When the pumps of a pool-cleaning robot stop, the dirt in its filter canister must not fall back out through the inlets. Design the non-return closure for one inlet.

Zero is the middle of the inlet slot in the canister's flat floor, in mm. The slot is 128.6 long and 17.6 wide. Three upright pegs, 3.1 across, stand 13 behind its middle line, at −45, 0 and 45 along it. Push-on clips 9.5 across go over them. The room ends 13.2 in front of the middle line, 18.5 behind it and 70 to each side, with 5 mm rounds in the rear corners and a 1.2 mm round along the foot of all its walls.

Water comes up through the slot at about 14 m³/h and must lift the closure easily. After haul-out up to 140 mm of water presses down on it for a moment, then 37 mm for longer. The water is chlorinated. Quantity: 3,000 a year.

A plain rubber strip can be hinge and seal in one. I cut it from 1 mm silicone sheet on a steel-rule die. Silicone stays supple in chlorinated water, and a flat outline needs no mould.

The strip is 137 × 28.3 mm with 6 mm corners. Three 3.2 mm holes near its rear edge drop over the pegs. The clips hold that edge down, and the front bends up with the flow over a free length of about 19 mm.

It overlaps the slot by 2.3 mm in front and 4.2 mm at each end, and still clears the walls.

The 37 mm of water presses with 0.36 kPa. With a modulus of 2 MPa the strip sags about 1 mm into the slot, which the front overlap can take. The short 140 mm head gives about four times as much. Whether the front edge then stays on its land must be tried in water.

The model, in build123d:

```python
"""Flap. y is measured from the canister's axis: the slot's middle line lies at y = 150.5, and the pegs behind it at greater y. The floor is at z = 0."""

import math
from build123d import *

WALL = 3
PORT_FOOT_Y = 172
WEIR_Y = 136
FLAP_PEGS = [(x, 163.5) for x in (-45, 0, 45)]
CUT = Mode.SUBTRACT


def rect(width, height, radius=0, at=(0, 0)):
    return [(at[0] + i * width / 2, at[1] + j * height / 2, radius) for i, j in ((-1, -1), (1, -1), (1, 1), (-1, 1))]


def span(u0, u1, v0, v1, radius=0):
    return rect(abs(u1 - u0), abs(v1 - v0), radius, ((u0 + u1) / 2, (v0 + v1) / 2))


def moved_in(points, inset):
    """Each corner of a closed polygon after its sides have moved in, with its two directions and its turn (positive if convex)."""
    hand = math.copysign(1, sum(a.cross(b).Z for a, b in zip(points, points[1:] + points[:1])))
    for before, point, after in zip(points[-1:] + points[:-1], points, points[1:] + points[:1]):
        a, b = (point - before).normalized(), (after - point).normalized()
        yield point + Vector(-a.Y - b.Y, a.X + b.X) * (hand * inset / (1 + a.dot(b))), a, b, hand * math.atan2(a.cross(b).Z, a.dot(b))


def outline(corners, inset=0.0):
    """A closed wire through corners (u, v) or (u, v, radius), moved in by inset."""
    rounds = []
    for corner, (point, a, b, turn) in zip(corners, moved_in([Vector(c[0], c[1]) for c in corners], inset)):
        radius = max(corner[2] - inset * math.copysign(1, turn), 0.3) if corner[2:] and corner[2] else 0
        reach = radius * math.tan(abs(turn) / 2)
        rounds.append((point - a * reach, a, point + b * reach))
    edges = []
    for (start, way, end), (following, _, _) in zip(rounds, rounds[1:] + rounds[:1]):
        if (end - start).length > 1e-6:
            edges.append(Edge.make_tangent_arc(start, way, end))
        if (following - end).length > 1e-6:
            edges.append(Edge.make_line(end, following))
    return Wire(edges)


FLAP_EDGE, FLAP_HOLE = span(-68.5, 68.5, WEIR_Y + 3.4, PORT_FOOT_Y - WALL - 1.3, 6), 3.2

with BuildPart() as flap:  # non-return flap
    with BuildSketch():
        add(Face(outline(FLAP_EDGE)))
        with Locations(*FLAP_PEGS):
            Circle(FLAP_HOLE / 2, mode=CUT)
    extrude(amount=1)

result = flap.part
```
